One fall of 11.2 x 34 chain, 37 mm wide, carries 3,000 kg in an electric hoist, and this wheel draws it in with 1,325 N m from the drive, and 1,850 when the overload clutch slips. From the chain's middle plane toward the gears it meets a 4210 bearing at -52 to -29, a 60 mm lip seal at 31 to 39, a 6210 bearing at 39 to 59 and the load gear's splined hub (module 1.5, 31 teeth) at 74 to 116, held by a 3 mm washer and a 40 mm circlip; a 22 mm shaft turns inside it, whose 22 x 35 x 7 seal it houses at -51 to -44. It enters through a 100 mm opening, a 12 mm thick stripper reaches in to 24.5 mm from its axis, dust and water come in with the chain, and 3,000 are made a year.

Four pockets draw 272 mm of chain a turn. The 29.4 kN then act at 43.3 mm on average and ask for 1,275 N m, or 1,320 at the longest lever. Five pockets would need about 1,590, more than the drive's 1,325.

Each pocket is 38.5 mm wide and leaves a flat link 0.75 mm a side. Upright links run in a groove 13 mm wide with a 47 mm floor, which also clears the stripper by 0.5 mm a side and 1 mm at its tip. The 99 mm rim passes the opening.

The blank is upset-forged: cut from a 100 mm bar it would start at 10.9 kg, and more than half would become chips. Pockets are milled and the spline hobbed. 16MnCr5 is case-hardened, since the links rub in the pockets.

The bore of 24 mm clears the inner shaft by 1 mm. In the 42.6 mm neck behind the spline, 1,850 N m over 13,650 mm³ gives 136 MPa in shear.

CAD program (CadQuery, mm):

```python
"""Chain wheel."""

import math
import cadquery as cq

POCKETS = 4
WHEEL_D = 99
WHEEL_W = 52
POCKET_FLOOR, POCKET_L, POCKET_W, POCKET_FLARE = 32.8, 51, 38.5, 53
GROOVE_D, GROOVE_W, WHEEL_BORE = 47, 13, 24
LEAD_IN = 0.8
JOURNAL = 0.01
SLIP = -0.02
WHEEL_SEAL = (60, 90, 8)
PINION_SEALS = ((22, 35, 7), (15, 26, 7))


def polar(r, angle):
    return (r * math.cos(math.radians(angle)), r * math.sin(math.radians(angle)))


SPLINE = (1.5, 31)
SPLINE_PLAY = 0.08
LOAD_GEAR_Z = 61
LOAD_GEAR_W = 55
SPLINE_Z = 74
WHEEL_LAND = WHEEL_SEAL[0]
WHEEL_NECK = (42.6, 14)
NECK_R, RELIEF = 1.5, (0.5, 2, 0.5)  # radius at shoulders; grinding relief: depth, width, radius
WHEEL_SEATS = (-52, 39)
LOAD_WASHER, WASHER_CORNER = (60, 40.8, 3), 0.4  # between the load gear and its circlip; the radius at its shoulder
BEARINGS = {4210: (50, 90, 23), 6210: (50, 90, 20)}
CIRCLIPS = {40: (37.5, 1.75, 4.4)}  # DIN 471: groove, thickness, width


def slope(angle):
    return math.tan(math.radians(angle))


def turn(*points):
    """Revolves an outline of (diameter, z) about z; a third number rounds that corner."""
    outline = [(d / 2, z) for d, z, *_ in points]
    half = cq.Sketch().polygon(outline + outline[:1])
    for d, z, r in (point for point in points if len(point) == 3):
        half = half.vertices(cq.selectors.NearestToPointSelector((d / 2, z, 0))).fillet(r).reset()
    return cq.Workplane("XZ").placeSketch(half).revolve(360, (0, 0, 0), (0, 1, 0))


def shaft(start, *steps, lead=0.5, root=0):
    """A stepped shaft from z = start through (diameter, z of its end). High steps have a chamfer and the root radius, low ones are a short cone."""
    def edge(d, other, z, way):
        if d - other > 2 * lead + 1.8:
            return [(d - 2 * lead, z), (d, z + way * lead)][::way]
        if root and other - d > 2 * (root + lead) + 1:
            return [(d, z, root)]
        return [(d, z + 2 * way * (0.1 < d - other < 1.8))]

    points, z = [(0, start)], start
    sizes = [0, *(d for d, _ in steps), 0]
    for before, (d, end), after in zip(sizes, steps, sizes[2:]):
        points += edge(d, before, z, 1) + edge(d, after, end, -1)
        z = end
    return turn(*points, (0, z))


def neck(d, z0, z1, r):
    """A turned groove down to diameter d, with round corners."""
    return turn((d, z0, r), (d, z1, r), (FAR, z1), (FAR, z0))


def relief(d, shoulder, way):
    """The neck that lets the grinding wheel run out where a seat of diameter d meets its shoulder."""
    depth, width, r = RELIEF
    return (d - 2 * depth, shoulder, shoulder + way * width, r)


def journal(number, z):
    """The step of a shaft that carries this bearing from z on."""
    return (BEARINGS[number][0] + JOURNAL, z + BEARINGS[number][2])


def seat_of(d, mouth, floor):
    """What is bored out for a bearing or a seal, with its lead-in."""
    lead = math.copysign(LEAD_IN, floor - mouth)
    return turn((0, mouth), (d + 2 * LEAD_IN, mouth), (d, mouth + lead), (d, floor), (0, floor))


def clip_groove(d, z, way=1):
    """DIN 471 groove that begins at z, next to the part it holds; way points from there to the loaded flank."""
    floor, thick, _ = CIRCLIPS[d]
    return turn((floor, z), (2 * d, z), (2 * d, z + way * (thick + 0.1)), (floor, z + way * (thick + 0.1)))


def tip_d(module, count):
    return module * (count + 2)


def hob(module, count, z0, z1, thin):
    """The gaps between involute teeth of 20 degrees, the first tooth on +x; thin comes off each tooth."""
    pitch_r, pressure = module * count / 2, math.radians(20)
    base, tip, root = pitch_r * math.cos(pressure), pitch_r + 1.1 * module, pitch_r - 1.25 * module

    def half(r):
        roll = math.acos(min(base / r, 1))
        width = module * math.pi / 2 - thin
        return math.degrees(width / (2 * pitch_r) + math.tan(pressure) - pressure - math.tan(roll) + roll)

    radii = [base + (tip - base) * t for t in (0, 0.12, 0.35, 0.65, 1)]
    step = 360 / count
    foot = half(base)
    gaps = (
        cq.Workplane("XY", origin=(0, 0, z0))
        .circle(tip_d(module, count) / 2 + module)
        .moveTo(*polar(root, -foot))
    )
    for k in range(count):
        mid = k * step
        gaps = (
            gaps.lineTo(*polar(base, mid - foot))
            .spline([polar(r, mid - half(r)) for r in radii[1:]], includeCurrent=True)
            .threePointArc(polar(tip, mid), polar(tip, mid + half(tip)))
            .spline([polar(r, mid + half(r)) for r in radii[-2::-1]], includeCurrent=True)
            .lineTo(*polar(root, mid + foot))
            .threePointArc(polar(root, mid + step / 2), polar(root, mid + step - foot))
        )
    return gaps.close().extrude(z1 - z0)


FAR = 400  # past the end of any piece
LOAD_GEAR_END = LOAD_GEAR_Z + LOAD_GEAR_W
LOAD_CLIP_Z = LOAD_GEAR_END + LOAD_WASHER[2]
WHEEL_RELIEFS = [relief(BEARINGS[4210][0], WHEEL_SEATS[0] + BEARINGS[4210][2], -1), relief(BEARINGS[6210][0], WHEEL_SEATS[1], 1)]

rear, front = WHEEL_SEATS
(_, seal_d, seal_w), end = PINION_SEALS[0], LOAD_CLIP_Z + 6
wheel = shaft(
    rear, journal(4210, rear), (WHEEL_LAND, -WHEEL_W / 2), (WHEEL_D, -GROOVE_W / 2), (GROOVE_D, GROOVE_W / 2), (WHEEL_D, WHEEL_W / 2),
    (WHEEL_LAND, front), (journal(6210, front)[0], SPLINE_Z - WHEEL_NECK[1]), (WHEEL_NECK[0], SPLINE_Z), (tip_d(*SPLINE), LOAD_GEAR_END), (40, end),
    lead=0.8, root=NECK_R,
)
for size in WHEEL_RELIEFS:
    wheel = wheel.cut(neck(*size))
wheel = (
    wheel.cut(neck(40 + SLIP, LOAD_GEAR_END, LOAD_CLIP_Z + 1, WASHER_CORNER))
    .cut(clip_groove(40, LOAD_CLIP_Z))
    .cut(cq.Workplane("XY", origin=(0, 0, rear)).circle(WHEEL_BORE / 2).extrude(end - rear))
    .cut(seat_of(seal_d, rear, rear + seal_w + 1))  # DIN 3760
)

# pockets for the flat links of EN 818-7 chain 11.2 x 34
pocket = (
    cq.Workplane("YZ", origin=(POCKET_FLOOR, 0, 0))
    .slot2D(POCKET_L, POCKET_W)
    .workplane(offset=18)
    .slot2D(POCKET_L + 2 * 18 * slope(POCKET_FLARE), POCKET_W)
    .loft(combine=False)
)
for k in range(POCKETS):
    wheel = wheel.cut(pocket.rotate((0, 0, 0), (0, 0, 1), k * 360 / POCKETS))

wheel = wheel.cut(hob(*SPLINE, SPLINE_Z - NECK_R, LOAD_GEAR_END, SPLINE_PLAY))

result = wheel
```
